The belt drive of an electric cylinder runs in a milled case that is open on one side. Fitters must be able to open it to set the belt while the cylinder stays pinned in the machine.

Datum: screw axis at x = y = 0, x toward the motor.
- Case face: x from -52 to 203, y ±70. Its opening runs from x = -43 to 187, y ±54.
- The cylinder's fork is screwed to the same face by two pads, at x ±46 and y from ±54 to ±70. Between the pads, the fork leaves a channel 108 mm wide and 6.5 mm deep over the case.
- Tapped M6 holes in the case: x = 60 and 193, y = ±62.
- The only way out is along +x.
- It keeps fingers and coarse dust out and carries no load.
- Make 120 a year.

The cover has to leave sideways, because the fork stays in place. So it is one flat plate that slides, laser-cut from 6 mm S235 and painted. In the 6.5 mm channel that leaves 0.5 mm.

At the motor end it is the full 140 mm wide and takes the four M6 screws, all beyond the fork. From x = 46.5 back to the far end it narrows to a tongue 107 mm wide, with 0.5 mm on each side between the fork's pads. The tongue needs no screws, since the fork lies over it.

With the four screws out, it draws straight out along x. The 0.5 mm slits beside the tongue are not sealed; they keep out fingers and coarse dust, as asked, but not fine dust.

CAD program (build123d, mm):

```python
"""Case cover."""

from build123d import *

FOOT_L = 92
COVER_T, COVER_PLAY = 6, 0.5  # the cover slides out between fork and case, to set the belt with the leg in place
CASE_X0 = -52
CASE_X1 = 203
CASE_W = 140
CASE_R = 3
POCKET_W = 108
WALL_Y = 62
COVER_SCREWS = [(x, y) for x in (60, 193) for y in (-WALL_Y, WALL_Y)]
CLEARANCE = {4: 4.5, 5: 5.5, 6: 6.6, 8: 9, 10: 11}


def case_outline():
    with BuildSketch() as sketch:
        with Locations(((CASE_X0 + CASE_X1) / 2, 0)):
            RectangleRounded(CASE_X1 - CASE_X0, CASE_W, CASE_R)
    return sketch.sketch


with BuildPart() as cover:
    extrude(case_outline(), amount=COVER_T)
    with Locations(*[(FOOT_L / 2 + COVER_PLAY, s * (POCKET_W / 2 - COVER_PLAY + 10)) for s in (1, -1)]):  # clear of the fork's two pads
        Box(2 * FOOT_L, 20, COVER_T, align=(Align.MAX, Align.CENTER, Align.MIN), mode=Mode.SUBTRACT)
    with Locations(*COVER_SCREWS):
        Hole(CLEARANCE[6] / 2)

result = cover.part
```
